The inner end of a detachable wing panel needs a rib; it meets the aircraft's body, with a 2 mm fin clamped between them. Use s aft of the nose face and z above the chord plane.

The panel's outer surface is at:

| s | top | bottom |
|---|---|---|
| 160 | 12.9 | −10.6 |
| 234 | 24.6 | −14.7 |
| 285 | 23.5 | −14.9 |
| 350 | 16.5 | −14.0 |
| 420 | 7.0 | −9.8 |

Skins are 1 mm thick. The edges lie at s 138 and 494.

Through the rib pass a 22 mm tube at s 234, z 2.8, a 6 mm pin at s 350, z 0.5, and a 16 × 8 mm plug at s 285, z 3. A 3 mm spar, swept 20.4°, crosses at s 159.6; it is slotted from below up to z 1.2.

The tube presses on the rib with up to 180 N at 4 g. Outdoor damp. Two per aircraft, 300 a year.

Tube, pin and plug must line up with the body every time, so their holes and the outline should come from one cut. I laser the rib from 3 mm plywood and varnish it. The tube's 180 N on 22 × 3 mm is 2.7 MPa, which is little for plywood.

The outline follows the skins 0.15 mm inside them for glue, and starts as near the leading edge as the skins allow, so the panel's open end is backed from the nose. Tube and pin get 0.2 mm of play for glue.

The spar needs a slot wider than itself because it crosses at an angle: 3 / cos 20.4° + 3 × tan 20.4° + 0.2 = 4.5 mm. It opens upward from mid-depth and meets the spar's own slot.

Three windows, at s 180 to 210, 303 to 335 and 368 to 402, take out weight between the holes. At least 9 mm of wood stays between each window and the next hole.

The part in OpenSCAD (millimetres):

```openscad
/* Root rib, drawn flat: the drawing's x is the brief's s, called station below, and its y is the brief's z. Names that end in _X, and the x that the skin's and the ribs' functions take, are distances out from the aircraft's middle. The plywood lies half on each side of the XY plane. */

$fn = 96;

UPPER = 1;
LOWER = -1;
JOINT_X = 255;
APEX = 64.5;  // station at which the two leading edges would meet
SWEEP_IN = 16;
SWEEP_OUT = 22.7;
SWEEP_X = 480;
SWEEP_BLEND = 220;
TAIL = 596;
TAIL_X = 152;
TAIL_ANGLE = 44;
KINK_X = 323;
TRAIL_SWEEP = 5.6;
NOSE_R = 30;
NOSE_BLEND = 1250;
// sections: upper side, lower side
WING_SECTION = [[0.14, 0.22, 0.185, 0.115, 0.05], [0.14, 0.08, 0.11, 0.145, 0.17]];
BODY_SECTION = [[0.265, 0.245, 0.2, 0.19, 0.04], [0.265, 0.12, 0.145, 0.21, 0.21]];
BODY_X = 105;  // from here the body's section fades into the wing's
WALL = 1;
TRAIL_SEAM = 0.12;
EDGE = WALL + TRAIL_SEAM;
FIN_T = 2;
JOINER_S = 234;
JOINER_Z = 2.8;
SLEEVE_D = 22;
PIN_D = 6;
PIN_S = 350;
PIN_Z = 0.5;
ROOT_PLUG_S = 285;
ROOT_PLUG_Z = 3;
ROOT_PLUG = [16, 8];
PLY = 3;
GLUE = 0.15;
SLOT_PLAY = 0.2;
FRAME_WEB = 6;
ROOT_RIB_X = JOINT_X + (FIN_T + PLY) / 2;
SOCKET_RIB_X = 424;
SPAR_S = 221.5;  // its station at the socket rib, just ahead of the socket
SPAR_SWEEP = 20.4;
ARC_STEPS = 16;

// max(v, 0) with its corner rounded over +-blend.
function ramp(v, blend) =
    abs(v) >= blend ? max(v, 0) : pow(v + blend, 2) / (4 * blend);

function fade(v, start, end) =
    let (t = min(max((v - start) / (end - start), 0), 1))
    t * t * (3 - 2 * t);

KINK_S = TAIL - tan(TAIL_ANGLE) * (KINK_X - TAIL_X);

// Station of the leading edge.
function leading(x) =
    APEX + tan(SWEEP_IN) * (2 * ramp(x, 40) - x)
    + (tan(SWEEP_OUT) - tan(SWEEP_IN)) * ramp(abs(x) - SWEEP_X, SWEEP_BLEND);

// Station of the trailing edge. Its corners soften toward the front, so that they leave no crease in the skin.
function trailing(x, station = TAIL) =
    let (
        soft = 2 + 0.45 * max(TAIL - station, 0),
        corner = ramp(x - TAIL_X, soft) + ramp(-x - TAIL_X, soft)
    )
    TAIL - tan(TAIL_ANGLE) * corner
    + (tan(TAIL_ANGLE) + tan(TRAIL_SWEEP))
        * ramp(abs(x) - KINK_X, 10 + 0.6 * ramp(KINK_S - 20 - station, 20));

// The square of the outer skin's height: the wing's section, blended into the nose cylinder.
function squared(x, station, side) =
    let (
        front = leading(x),
        chord = trailing(x, station) - front,
        t = (station - front) / chord,
        body = 1 - fade(abs(x), BODY_X, JOINT_X),
        i = side == UPPER ? 0 : 1,
        shape = WING_SECTION[i] + (BODY_SECTION[i] - WING_SECTION[i]) * body,
        u = min(max(t, 0), 1),
        w = 1 - u,
        fullness = shape * [w*w*w*w, 4*u*w*w*w, 6*u*u*w*w, 4*u*u*u*w, u*u*u*u],
        wing = t * pow(chord * w * fullness, 2),
        nose = NOSE_R * NOSE_R - EDGE * EDGE - x * x - 0.1 * pow(ramp(station - 105, 35), 2)
    )
    EDGE * EDGE + nose + ramp(wing - nose, NOSE_BLEND * fade(station, 30, 72));

function gradient(x, station, side) = [
    (squared(x + 0.05, station, side) - squared(x - 0.05, station, side)) / 0.1,
    (squared(x, station + 0.05, side) - squared(x, station - 0.05, side)) / 0.1
];

// Height of the skin over the chord plane, or of the face that lies inset under it.
function height(x, station, side, inset = 0) =
    let (q = squared(x, station, side))
    q <= inset * inset ? 0 :
    let (g = gradient(x, station, side))
    sqrt(max(q - inset * norm([2 * sqrt(q), g.x, g.y]) + inset * inset, 0));

// Points from a through b to c, without c itself.
function arc(a, b, c) =
    let (v = b - a, w = c - a, turn = cross(v, w))
    abs(turn) < 0.004 * norm(w) ? [a] :
    let (
        r = [(v * v) * w.y - (w * w) * v.y, (w * w) * v.x - (v * v) * w.x] / (2 * turn),
        centre = a + r,
        p = a - centre,
        q = c - centre,
        sweep = atan2(cross(p, q), p * q)
    )
    [for (k = [0 : ARC_STEPS - 1])
        let (t = sweep * k / ARC_STEPS)
        centre + [p.x * cos(t) - p.y * sin(t), p.x * sin(t) + p.y * cos(t)]];

function arcs(points) = concat(
    [for (k = [0 : 2 : len(points) - 3])
        for (p = arc(points[k], points[k + 1], points[k + 2])) p],
    [points[len(points) - 1]]
);

// Room inside the skin over the whole thickness of the rib at x.
function reach(x, station, side, inset) =
    min(height(x - PLY / 2, station, side, inset), height(x + PLY / 2, station, side, inset));

function fits(x, station, least = 1.2) =
    reach(x, station, UPPER, WALL + GLUE) > least / 4
    && reach(x, station, LOWER, WALL + GLUE) > least;

// The station between a (inside) and b (outside) where the rib stops fitting.
function crossing(x, a, b, steps = 30) =
    steps == 0 ? a :
    let (m = (a + b) / 2)
    fits(x, m) ? crossing(x, m, b, steps - 1) : crossing(x, a, m, steps - 1);

// What fits inside the skins at x, between two stations.
module section(x, first, last, inset = WALL + GLUE, count = 24) {
    ends = [for (k = [0 : count]) first + (last - first) * (1 - cos(180 * k / count)) / 2];
    places = [for (k = [0 : count]) k % 2 == 0 ? ends[k] : (ends[k - 1] + ends[k + 1]) / 2];
    low = [for (s = places) [s, -reach(x, s, LOWER, inset)]];
    high = [for (k = [count : -1 : 0]) [places[k], reach(x, places[k], UPPER, inset)]];
    polygon(concat(arcs(low), arcs(high)));
}

module window(x, first, last, web = FRAME_WEB) {
    offset(r = 2)
        offset(delta = -2)
            section(x, first, last, WALL + web, count = 2);
}

module slot(x, y, width, length) {
    translate([x, y])
        square([width + SLOT_PLAY, length + SLOT_PLAY], center = true);
}

module rib(x) {
    middle = (leading(x) + trailing(x)) / 2;
    section(x, crossing(x, middle, leading(x)), crossing(x, middle, trailing(x)));
}

module tube_hole(station, z, d) {
    translate([station, z])
        circle(d = d + 0.2);
}

module root_holes(tube, pin) {
    tube_hole(JOINER_S, JOINER_Z, tube);
    tube_hole(PIN_S, PIN_Z, pin);
    slot(ROOT_PLUG_S, ROOT_PLUG_Z, ROOT_PLUG[0], ROOT_PLUG[1]);
}

// The slot in which the swept spar crosses the rib at x, open to the upper side.
module half_lap(x) {
    station = SPAR_S + (x - SOCKET_RIB_X) * tan(SPAR_SWEEP);
    middle = (height(x, station, UPPER) - height(x, station, LOWER)) / 2;
    slot(station, middle + 20, PLY / cos(SPAR_SWEEP) + PLY * tan(SPAR_SWEEP), 40);
}

linear_extrude(height = PLY, center = true)
    difference() {
        rib(ROOT_RIB_X);
        half_lap(ROOT_RIB_X);
        root_holes(SLEEVE_D, PIN_D);
        window(ROOT_RIB_X, 180, 210, 8);
        window(ROOT_RIB_X, 303, 335);
        window(ROOT_RIB_X, 368, 402, 5);
    }
```
